- One of two equal fingers on a robot's parallel air gripper. It presses on the side of small parts up to 0.2 kg.
- Datum: the jaw's inner edge and its flat outer face.
- Jaw: 31 mm long in the direction of travel, 38 mm wide. Two M4 threads, 8.6 mm deep, lie 19 mm from the inner edge and 11 mm each side of the middle.
- The gripping face must lie in line with the jaw's inner edge, where the two fingers stand 30 mm apart when open and 6 mm when closed.
- Parts are held up to 40 mm beyond the jaw's face.
- Grip: 48 N.
- Screw heads must not catch on parts.
- Users will cut their own shapes into the fingers, so the metal should machine easily.
- Dry indoor air. 3,000 a year.

A foot on the jaw and a blade at right angles to it make an L of constant section. The finger is therefore sawn in 40 mm lengths from an extruded 6063-T6 angle, and only corners and holes remain to be machined.

- **Blade:** 6 mm thick, ending 45 mm from the jaw's face. With 48 N at its tip, 37 mm beyond the foot, the root sees 48 × 37 / (40 × 6² / 6) = 7.4 N/mm², and the tip gives by about 0.02 mm. That leaves metal for users to cut their own shapes.
- **Foot:** 29 mm long and 8 mm thick. Two M4 countersinks, 2.2 mm deep, sink the heads and leave nearly 6 mm beneath them.
- **Gripping face:** the angle's flat back, used as extruded, in line with the jaw's edge.
- **Corners:** 6 mm bevels at the blade's tip help it in between neighbouring parts; the foot's outer corners have 3 mm.

Both fingers are the same piece, turned round. They are drilled in a jig and tumbled.

The model, in build123d:

```python
"""Finger."""

import math
from collections import namedtuple
from functools import cache
from build123d import *

LEAD_IN = 0.5
PITCH = {2.5: 0.45, 3: 0.5, 4: 0.7, 5: 0.8, 6: 1, 8: 1.25}  # ISO 261, coarse
TAP_DRILL = {2.5: 2.05, 3: 2.5, 4: 3.3, 5: 4.2, 6: 5, 8: 6.8}
CLEAR = {2.5: 2.9, 3: 3.4, 4: 4.5, 5: 5.5, 6: 6.6, 8: 9}  # ISO 273, medium
SUNK_HEAD = 2.24  # ISO 10642, in diameters
DRILL_POINT = math.tan(math.radians(20))
FLANK_MILL = 16
TENSION = 1.5  # from a slot's middle to the centre of each round end


def axis_of(place):
    return Plane(place).z_dir


def pattern(place, spots):
    return [place * Pos(u, v) for u, v in spots]


def tangents(rounds, grow=0):
    """The straights (from, to) that join circles (u, v, r) anticlockwise; a negative r is a hollow corner."""
    straights = []
    for (u, v, r), (p, q, s) in zip(rounds, rounds[1:] + rounds[:1]):
        step = Vector(p - u, q - v)
        lean, along = (r - s) / step.length, step.normalized()
        out = along * lean + Vector(along.Y, -along.X) * math.sqrt(1 - lean * lean)
        straights.append((Vector(u, v) + out * (r + grow), Vector(p, q) + out * (s + grow)))
    return straights


def outline(rounds, grow=0):
    straights, edges = tangents(rounds, grow), []
    for (a, b), (c, _) in zip(straights, straights[1:] + straights[:1]):
        edges += [Edge.make_line(a, b), Edge.make_tangent_arc(b, b - a, c)]
    return Face(Wire(edges))


def slab(plane, rounds, start, end, grow=0):
    with BuildPart() as body:
        extrude(plane.offset(start) * outline(rounds, grow), end - start, dir=plane.z_dir)
    return body.part


def rod(place, d, start, end):
    return Solid.make_cylinder(d / 2, abs(end - start), Plane(place * Pos(0, 0, min(start, end))))


def turned(place, profile):
    """A half section (r, z) revolved about the z of place; a third figure rounds that corner."""
    plane = Plane(place)
    points = [plane.from_local_coords((r, 0, z)) for r, z, *_ in profile]
    half = Face(Wire.make_polygon(points))
    for point, corner in zip(points, profile):
        if len(corner) > 2:
            half = half.fillet_2d(corner[2], half.vertices().sort_by_distance(point)[:1])
    return Solid.revolve(half, 360, Axis(plane.origin, plane.z_dir))


Cut = namedtuple("Cut", "kind at size depth cored", defaults=[0])


def holes(kind, places, size, depth):
    return [Cut(kind, at, size, depth) for at in places]


def pilot_hole(cut):
    """Diameter and depth of the drill that goes first."""
    if cut.kind == "tap":
        return TAP_DRILL[cut.size], cut.depth + 3 * PITCH[cut.size]
    if cut.kind == "ream":
        return cut.size - (0.2 if cut.size <= 13 else 0.5), cut.depth + 1
    return (CLEAR[cut.size] if cut.kind == "sink" else cut.size), cut.depth


def cutter(cut):
    """What a machined feature takes away."""
    if cut.kind == "face":
        return slab(Plane(cut.at), cut.size, 0, cut.depth)
    if cut.kind == "flank":  # a wall so long in x and so high in z, cut from +y with the side of an end mill
        return slab(Plane(cut.at), [(side * cut.size / 2, FLANK_MILL / 2, FLANK_MILL / 2) for side in (-1, 1)], 0, cut.depth)
    if cut.kind == "track":  # a round-ended groove that runs so many degrees each way from x
        radius, width, sweep = cut.size
        with BuildPart() as track:
            with BuildSketch(Plane(cut.at)):
                SlotArc(Edge.make_circle(radius, start_angle=-sweep, end_angle=sweep), width)
            extrude(amount=cut.depth, dir=-axis_of(cut.at))
        return track.part
    r, floor = cut.size / 2, -cut.depth
    if cut.kind == "bore":
        return rod(cut.at, cut.size, floor, 0)
    if cut.kind == "slot":
        return slab(Plane(cut.at), [(-TENSION, 0, r), (TENSION, 0, r)], floor, 0)
    if cut.kind == "seat":
        return turned(cut.at, [(0, 0), (r + LEAD_IN, 0), (r, -LEAD_IN), (r, floor), (0, floor)])
    d, deep = pilot_hole(cut)
    mouth = {"drill": [(r, 0)],
             "tap": [(r, 0), (r, floor), (d / 2, floor)],
             "ream": [(r + 0.3, 0), (r, -0.3), (r, floor), (d / 2, floor)],
             "sink": [(SUNK_HEAD * r, 0), (d / 2, d / 2 - SUNK_HEAD * r)]}[cut.kind]
    return turned(cut.at, [(0, 0), *mouth, (d / 2, -deep), (0, -deep - DRILL_POINT * d / 2)])


def take(*solids):
    """Subtracts from the piece that is being built."""
    for solid in solids:
        add(solid, mode=Mode.SUBTRACT)


def machine(cuts):
    """Faces and bores one by one, then each kind of hole as a pattern."""
    small = ("drill", "sink", "tap", "ream")
    take(*[cutter(cut) for cut in cuts if cut.kind not in small])
    take(*filter(None, [[cutter(cut) for cut in cuts if cut.kind == kind] for kind in small]))


FINGER_W, FINGER_FOOT, FINGER_BLADE, FINGER_CORNER, FINGER_HEEL = 40, (29, 8), (6, 45), 6, 3
FINGER_SECTION = [(0, 0), (FINGER_FOOT[0], 0), FINGER_FOOT, (FINGER_BLADE[0], FINGER_FOOT[1]), FINGER_BLADE, (0, FINGER_BLADE[1])]
FINGER_SCREWS = [(19, -11), (19, 11)]
FINGER_CUTS = holes("sink", pattern(Pos(0, 0, FINGER_FOOT[1]), FINGER_SCREWS), 4, FINGER_FOOT[1] + 1)


@cache
def make_finger():
    with BuildPart() as finger:
        with BuildSketch(Plane.XZ):
            Polygon(*FINGER_SECTION, align=None)
        extrude(amount=FINGER_W / 2, both=True)
        chamfer(finger.edges().filter_by(Axis.X).group_by(Axis.Z)[-1], FINGER_CORNER)
        chamfer(finger.edges().filter_by(Axis.Z).group_by(Axis.X)[-1], FINGER_HEEL)
        machine(FINGER_CUTS)
    return finger.part


result = make_finger()
```
